The boom of a small backhoe is a steel box with its lifting cylinder inside. This part is the box's upper wall.

Datum: the boom's foot pin, x along the boom, y upwards.

- It fits between two 8 mm side plates, 100 mm apart. Its underside runs from (320, 204) to (1190, 33).
- Below x = 320 the box stays open on top, for the cylinder and hoses.
- Hoses bend over the end at x = 320 and lie along the top; a rubber strip will be clipped on that end.
- The cylinder's grease nipple must be reached through this wall, 682 mm along it from the same end, with a gun coupler 16 mm across.
- Worst load: 2.8 kN sideways at the teeth, 0.8 m below and 1.0 m out from the foot pin. It twists the box and bends it sideways.
- 400 per year. Mud, rain, stones.

Sideways load tries to push the open box out of square, and near the foot its walls resist that only by bending. So this plate is 10 mm S355, thicker than the 8 mm sides: bending stiffness goes with the cube of thickness, which nearly doubles it.

It is a plain laser-cut strip, 887 x 100 mm, welded along both edges. The critical place is where those welds stop, at the open end. A square end would pick up the load all at once. I cut a rounded notch 50 mm deep into it, about 70 mm wide at the mouth, so that two thin tails give way a little and take up the load gradually. The rubber strip clips on the ends of the tails.

A 35 mm hole, 682 mm along, leaves more than 9 mm round the gun's coupler for tipping it onto the nipple.

The model, in CadQuery:

```python
"""Boom top. The origin is on the underside, midway across the open end: the brief's (320, 204). x runs along the plate, y across it and z up through it."""

from math import dist, sqrt
import cadquery as cq

boom_in = 50
boom_gun = (682, 0, 35)  # the grease gun's way through the top, to the ram's base
boom_top = ((320, 204), (1190, 33))
boom_skin_t, fishtail = 10, [(-10, 0, 36), (30, 0, 20)]  # top and belly keep the box square at its open foot; the top runs out in a fishtail

t = boom_skin_t

# The fishtail is a belt round two circles; both tangent points lie in the same direction from their centres
(x0, y0, r0), (x1, y1, r1) = fishtail
c = (r0 - r1) / (x1 - x0)
s = sqrt(1 - c**2)
window = (
    cq.Workplane("XY")
    .moveTo(x0 + r0 * c, y0 + r0 * s)
    .threePointArc((x0 - r0, y0), (x0 + r0 * c, y0 - r0 * s))
    .lineTo(x1 + r1 * c, y1 - r1 * s)
    .threePointArc((x1 + r1, y1), (x1 + r1 * c, y1 + r1 * s))
    .close()
    .extrude(t)
)

x, y, d = boom_gun
gun_hole = cq.Workplane("XY").center(x, y).circle(d / 2).extrude(t)

result = (
    cq.Workplane("XY")
    .box(dist(*boom_top), 2 * boom_in, t, centered=(False, True, False))
    .cut(window)
    .cut(gun_hole)
)
```
